- Keeps dust (IP50) out of a motor's encoder room, between its cast rim and a thin screwed cover. Opened for service.
- Coordinates in mm from the shaft axis, right half; the left half mirrors it.
- Cover's edge: (18.3, -41.3), (18.3, -35.1), (27.6, -35.1), (27.6, -27.6), (43, -27.6), (43, 18.3), (35.3, 18.3), (35.3, 43.1).
- Room's edge: (14.7, -38), (14.7, -31.5), (24, -31.5), (24, -24), (33.2, -24), (33.2, -18.2), (39.5, -18.2), (39.5, 14.7), (32, 14.7), (32, 30.7), (26.7, 30.7), (26.7, 36.9), (28.6, 40).
- Cover screws at (31.5, 35.5) and (38, -23), each in a pad 5.3 across that holds the faces 1.0 apart.
- 10,000 a year.

The cover is thin and has only four screws, so the seal has to be soft. I cut it from closed-cell silicone sponge on a steel-rule die. Sheet of 1.5 mm is squeezed to the 1.0 mm that the pads set, a third of its thickness.

Holes round the screws would leave each screw as a leak to seal. Instead the ring passes inside all four pads, 0.1 mm clear of them, and the screws stay outside the sealed room. There the band is 2.5 mm wide, and the rim backs about 2 mm of it. The rest overhangs the room by 0.45 mm.

Along the sides the gasket fills the rim from the cover's edge to the room's edge, 3.1 to 3.6 mm. It is one flat piece without screw holes, and its outline shows which way up it goes.

The part in build123d (millimetres):

```python
"""Cover gasket."""

import math
from build123d import *

DRAFT = 1
HOUSING_HALF = 44.3
CHANNEL = 28.3
BELL_L = 34.5
LUG_T = 3
BELL_LEAN = 1.3
LUG_STEP = 0.15
PLATFORM_HALF = 36
SHELF_H = 19
KEEL_HALF = 19
CHIN_H = 35.8
COVER_BOSS = 4.8
ROOM_SIDE, ROOM_TOP, ROOM_BOTTOM = 39.5, 40, 38
COVER_TOP = 43.1
COVER_BOTTOM = 41.3
COVER_SCREWS = [(31.5, 35.5), (-31.5, 35.5), (-38, -23), (38, -23)]
GASKET_T = 1.5
GASKET_LAND = 2.5
STOP_PAD_D = 5.3


def lean(length, angle):
    return length * math.tan(math.radians(angle))


def both_sides(right):
    """The corners of an outline that is symmetric about the y axis, from those of its right half, listed upward."""
    return [*right, *[(-x, y, *r) for x, y, *r in reversed(right)]]


def outline(corners, plane=Plane.XY):
    """A sketch through corners (x, y) or (x, y, radius)."""
    with BuildSketch(plane) as sketch:
        Polygon(*[c[:2] for c in corners], align=None)
        for radius in sorted({c[2] for c in corners if len(c) > 2}):
            places = [c[:2] for c in corners if c[2:] == (radius,)]
            fillet([v for v in sketch.vertices() if any(math.dist((v.X, v.Y), p) < 1e-6 for p in places)], radius)
    return sketch.sketch


BELL_INSET = LUG_STEP + lean(BELL_L - LUG_T, DRAFT)


def bell_corners(inset, side, top, bottom, round_off):
    """The outline of the bell, the casting round the encoder's room, drawn in by inset for its draft; the cover's edge follows it."""
    return both_sides([
        (KEEL_HALF - inset, -bottom, 1.5), (KEEL_HALF - inset, inset - CHIN_H, 3.9), (CHANNEL - inset, inset - CHIN_H, 1.5),
        (CHANNEL - inset, inset - CHANNEL, 5), (side, inset - CHANNEL, round_off), (side, SHELF_H - inset, 1.5),
        (PLATFORM_HALF - inset, SHELF_H - inset, 3.9), (PLATFORM_HALF - inset, top, 1)])


def room_corners(boss=COVER_BOSS):
    """The room's edge at the cast rim, which steps in round the cover screws by boss; a larger boss gives the gasket's inside."""
    (x1, y1), (x2, y2) = COVER_SCREWS[0], COVER_SCREWS[-1]
    wall = 4.3
    keel, chin, channel, shelf, neck = KEEL_HALF - wall, CHIN_H - wall, CHANNEL - wall, SHELF_H - wall, PLATFORM_HALF - 4
    return both_sides([
        (keel, -ROOM_BOTTOM, 2), (keel, -chin, 4), (channel, -chin, 2), (channel, -channel, 5), (x2 - boss, -channel, 1.8),
        (x2 - boss, y2 + boss, 3.5), (ROOM_SIDE, y2 + boss, 2), (ROOM_SIDE, shelf, 2), (neck, shelf, 5),
        (neck, y1 - boss, 1.6), (x1 - boss, y1 - boss, 3.5), (x1 - boss, y1 + 1.4, 3.5), (x1 - boss + 1.9, ROOM_TOP, 1.3)])


def cover_corners():
    return bell_corners(BELL_INSET, HOUSING_HALF - BELL_LEAN, COVER_TOP, COVER_BOTTOM, 4.5)


def gasket_corners():
    """Outside and inside; the gasket passes inside the cover's four pads."""
    (x1, y1), (x2, y2) = COVER_SCREWS[0], COVER_SCREWS[-1]
    clear, right = STOP_PAD_D / 2 + 0.1, cover_corners()[:8]
    side, neck = right[5][0], right[6][0]
    outside = [*right[:4], (x2 - clear, right[3][1], 1), (x2 - clear, y2 + clear, 2.5), (side, y2 + clear, 1), *right[5:7],
               (neck, y1 - clear, 1), (x1 - clear, y1 - clear, 2.5), (x1 - clear, y1 + clear, 2.5), (neck, y1 + clear, 1), (neck, COVER_TOP, 1)]
    return both_sides(outside), room_corners(clear + GASKET_LAND)


outside, inside = gasket_corners()
with BuildPart() as gasket:
    extrude(outline(outside), amount=GASKET_T)
    extrude(outline(inside), amount=GASKET_T, mode=Mode.SUBTRACT)

result = gasket.part
```
